A folding propeller guard is a bow of 35 mm steel tube on a hinge. When it is raised upright, a 12 mm steel lock bolt slides in beneath it and stops it from falling back. The bolt does not reach the tube, and your part fills the gap. The tube's wall is 1.2 mm thick; a steel sleeve with a wall of 4.25 mm lines it as far as 42 mm from the hinge axis.

Seen with the bow raised and measured from the hinge axis, the bolt's centre lies 22.8 mm along the bow and 33.8 mm from the tube's centre line, on its underside. Leave 0.5 mm of play so that the bolt slides freely.

Someone may lean on the top of the bow, 745 mm from the hinge, with 100 N. Only the two front guards need this piece, so ten a year. It stands in the open.

From the tube's surface to the bolt's there are 33.8 - 17.5 - 6 = 10.3 mm. Less the play, the catch is 9.8 mm long.

The lever is short: 100 N x 745 / 22.8 = 3.3 kN on the catch. A solid 12 mm pin of S355 takes that in compression at 29 MPa. The tube's thin wall alone would dent under it, but the pin's foot, 17 to 29 mm from the hinge axis, stands wholly over the sleeve. It is as wide as the bolt. The two meet only along a line, which such a push will dent slightly.

It is sawn square from bright bar and welded on end to the underside of the bow. The flat foot leaves a gap of about 1 mm at its edges on the round tube, which the weld fills, so no notch is cut. The saw length sets the play and has to be held to a tenth or two. It is painted with the bow.

The model, in build123d:

```python
"""Guard catch. A front guard rises further than a rear one, and stands on the bolt with this."""

from build123d import *

T35 = (35, 1)  # only the first figure, the bow's outside diameter, is used here; the bow's wall is 1.2
BOSS_D = 12
DROOP, FOLD = 2, {-1: 92, 1: 72}  # in flight; the travel in front and behind
LATCH_LEVER = 33
ON_BASE = (Align.CENTER, Align.CENTER, Align.MIN)


def beside_bow(angle, along, over):
    """A point that lies so far along the bow and over its axis, when the bow is folded up by the angle."""
    p = Vector(along, over).rotate(Axis.Z, angle - DROOP)
    return p.X, p.Y


LATCH_D = 12
LATCH_PLAY = 0.5
LATCH_AT = beside_bow(0, LATCH_LEVER, (T35[0] + LATCH_D) / 2 + LATCH_PLAY)  # over the bow when it is down, under it when it is up
CATCH_AT = Vector(LATCH_AT).rotate(Axis.Z, DROOP - FOLD[-1])  # the bolt, seen from a raised front bow
CATCH_LONG = round(-CATCH_AT.Y - (T35[0] + LATCH_D) / 2 - LATCH_PLAY, 1)
outside = BOSS_D
bore = 0
length = CATCH_LONG

with BuildPart() as part:
    Cylinder(outside / 2, length, align=ON_BASE)
    if bore:
        Hole(bore / 2)

result = part.part
```
